Where a robot's elbow reaches the end of its swing, a lug under the upper arm runs against a steel stop on the lower arm. Between them goes this cushion, one a robot, 800 a year. Positions are from the elbow axis, x along the stop's middle, heights from the lower arm's seat.
- Stop: a wedge whose flanks lie 8 mm behind rays at ±16.8°. A groove 8 wide and 2 deep crosses its underside at x 79.
- Lug: 52 to 92 mm radius, from 1 to 7.5 mm high. It must first touch on those rays.
- Upper arm: passes 7.5 mm above the seat.
- Energy: 10 J from either side, within 3.8° of further swing. At full speed the 5 kg load alone brings 20 J, so the drive's limits must brake a faster run before it gets here.
- It has to stay put without adhesive, near greasy machinery, and be replaceable.

Either side can be hit, so there are two pads, one on each flank, joined by a strap. The strap is 8 × 2 mm and fills the stop's groove. Once the stop is screwed down it can't escape, and no glue is needed. To replace it, the upper arm has to come off first: the stop's inner screw, at x 67, lies under that arm's round end in every position, with only 1.5 mm above its head.

Each pad is 8 mm thick, which puts its face on the ray where contact should begin. It is 34 mm long, from 56 to 90 mm radius, and 6 high, 1.5 below the passing arm.

At 73 mm radius, 3.8° is 4.8 mm of crush. For 10 J the mean force is 10/0.0048 = 2.1 kN. The lug covers 34 × 5 mm of the pad, so the pressure is about 12 MPa. That calls for a hard, tough elastomer: TPU of 95 Shore A, which also stands grease.

It is injection moulded in one piece. The underside is flat, and 0.5° of draft lets the pads leave the mould.

CAD program (CadQuery, mm):

```python
"""Elbow buffer."""

import math
import cadquery as cq


def polar(radius, angle, centre=(0, 0)):
    return centre[0] + radius * math.cos(math.radians(angle)), centre[1] + radius * math.sin(math.radians(angle))


ELBOW_STOP = 148.2
FRAME_LUG_ANGLE = 15  # half angle
LUG_CORNER = 1
BUFFER_INNER, BUFFER_OUTER = 56, 90  # radii
BUFFER_ANGLE = 180 - ELBOW_STOP - FRAME_LUG_ANGLE  # half angle
BUFFER_HIGH = 6
BUFFER_THICK = 8  # the thickness of its two pads
BUFFER_STRAP = 79  # where a strap joins them
STRAP_WIDTH = 8
STRAP = 2
BUFFER_DRAFT = 0.5

x, y = polar(BUFFER_THICK / 2, BUFFER_ANGLE - 90, polar((BUFFER_INNER + BUFFER_OUTER) / 2, BUFFER_ANGLE))

outline = cq.Sketch().rect(BUFFER_OUTER - BUFFER_INNER, BUFFER_THICK).vertices().fillet(LUG_CORNER)
pad = (
    cq.Workplane("XY")
    .placeSketch(outline)
    .extrude(BUFFER_HIGH, taper=BUFFER_DRAFT)
    .rotate((0, 0, 0), (0, 0, 1), BUFFER_ANGLE)
    .translate((x, y, 0))
)
strap = (
    cq.Workplane("XY")
    .box(STRAP_WIDTH, 2 * y, STRAP, centered=(True, True, False))
    .translate((BUFFER_STRAP, 0, 0))
)

result = pad.mirror("XZ", union=True).union(strap)
```
